Joins a tilting drive head to an upright slide and clamps it at any angle. Datum: the pivot axis; x right, y up, z forward from the slide's front face.

- Slide: 45 mm wide. M5 screws stand out 10 mm at (14, 30), (−14, 30) and (−14, −30).
- Journal: 49.9 mm in diameter, between shoulders at z = 10.8 and 35.6.
- End stop: the journal's rear plate, z = 8.3 to 10.8, is 54 mm across. Its tab reaches 34 mm out, 10° to each side, and points left when the head is level. It must be stopped after 45° each way.
- Clamping stem: M6, 38 mm from the pivot toward the lower right, at z = 23.2, rising 30° to the right. 2.5 N·m on its knob pulls 2.1 kN.
- Room: a shell of 47.5 mm radius round the pivot.
- Loads: 2.6 N·m of tilting torque; up to 70 N, 92 mm in front of the clamp.
- 2,000 a year.

Holding at any angle calls for friction all round the journal, so the block is a slit ring that the stem draws shut. At a friction of 0.15, 2 × 0.15 × 2,100 N × 25 mm gives about 16 N·m, less what bends the ring, against the 2.6 N·m needed.

The ring is 24 mm long with walls of about 6 mm, bored to 50 mm, and the slit is 2 mm wide. One ear carries 12 mm of M6 thread; the other has a clearance hole and a flat seat for the washer.

Three legs hold the ring 11 mm off the slide, which leaves room for the journal's rear plate. The fourth corner belongs to the slit and its ears. The two left legs, 65° above and below level, also stop the tab.

The ring must flex each time it is clamped, so I choose A356, which is tougher than the usual pressure-casting alloys. The casting has 1.5 to 2° of draft and stock in the bore and on the leg ends. Bore, leg ends, holes and slit are then machined.

The model, in FreeCAD:

```python
"""Pivot block."""

from math import cos, radians, sin, tan

import FreeCAD as App
import Part
from FreeCAD import Vector

SLIDE_FRONT = 5.2
HEAD_SEAM = 18
JOURNAL_D = 50
RING_D, RING_BACK, RING_FRONT, EAR_W, EAR_OUT, SLIT = 62, 6, 30, 26, 45, 2
LEG_D = 12
LEG_R = 33
LEG_ANGLE = 65
STEM_SLANT = 30
STEM_OFF = 38
BLOCK_LEGS = [(LEG_R * cos(radians(a - STEM_SLANT)), LEG_R * sin(radians(a - STEM_SLANT)))
              for a in (LEG_ANGLE, 180 - LEG_ANGLE, 180 + LEG_ANGLE)]


def box(w, h, r, x, y, z):
    """A rectangular wire around (x, y) with its corners rounded."""
    arcs = []
    for k, (i, j) in enumerate(((1, 1), (-1, 1), (-1, -1), (1, -1))):
        centre = Vector(x + i * (w / 2 - r), y + j * (h / 2 - r), z)
        arcs.append(Part.makeCircle(r, centre, Vector(0, 0, 1), 90 * k, 90 * (k + 1)))
    edges = []
    for k, arc in enumerate(arcs):
        following = arcs[(k + 1) % 4]
        edges += [arc, Part.makeLine(arc.Vertexes[-1].Point, following.Vertexes[0].Point)]
    return Part.Wire(edges)


def pad(w, h, r, x, y, z0, z1, draft):
    """Extrudes an outline from z0 to z1; it narrows on its way by the draft."""
    inset = abs(z1 - z0) * tan(radians(draft))
    return Part.makeLoft([box(w, h, r, x, y, z0),
                          box(w - 2 * inset, h - 2 * inset, r - inset, x, y, z1)], True, True)


def rounds(places, d, z0, z1, draft=0):
    """Bosses or holes from z0 to z1, d across at z0."""
    height = abs(z1 - z0)
    direction = Vector(0, 0, 1 if z1 > z0 else -1)
    if draft:
        end_r = d / 2 - height * tan(radians(draft))
        return [Part.makeCone(d / 2, end_r, height, Vector(x, y, z0), direction) for x, y in places]
    return [Part.makeCylinder(d / 2, height, Vector(x, y, z0), direction) for x, y in places]


def make_pivot_block():
    """Its slit points to -y and the stem lies along x.

    Seen from the front, it is drawn 30 degrees clockwise of its place on the slide;
    z = 0 lies 5.2 mm in front of the slide's face, which is at z = -SLIDE_FRONT.
    """
    bosses = []
    for end, ear in ((RING_BACK, HEAD_SEAM - 7.5), (RING_FRONT, HEAD_SEAM + 7.5)):
        bosses += rounds([(0, 0)], RING_D, HEAD_SEAM, end, 2)
        bosses.append(pad(EAR_W + 1.4, 22, 2, 0, 11 - EAR_OUT, HEAD_SEAM, ear, 2))
    bosses += rounds(BLOCK_LEGS, LEG_D, HEAD_SEAM, -SLIDE_FRONT, 1.5)
    bosses += rounds(BLOCK_LEGS, LEG_D, HEAD_SEAM, HEAD_SEAM + 2, 20)
    block = bosses[0].multiFuse(bosses[1:]).removeSplitter()

    cuts = rounds([(0, 0)], JOURNAL_D, -SLIDE_FRONT, RING_FRONT)
    cuts += rounds(BLOCK_LEGS, 5, -SLIDE_FRONT, 9)
    cuts.append(Part.makeBox(SLIT, 30, RING_FRONT, Vector(-SLIT / 2, -50, 0)))
    for d, start, end in ((13, EAR_W / 2, EAR_W), (6.6, 0, EAR_W), (6, -EAR_W, 0)):
        cuts.append(Part.makeCylinder(d / 2, end - start, Vector(start, -STEM_OFF, HEAD_SEAM), Vector(1, 0, 0)))
    for tool in cuts:
        block = block.cut(tool)
    return block.removeSplitter()


result = make_pivot_block()
Part.show(result)
```
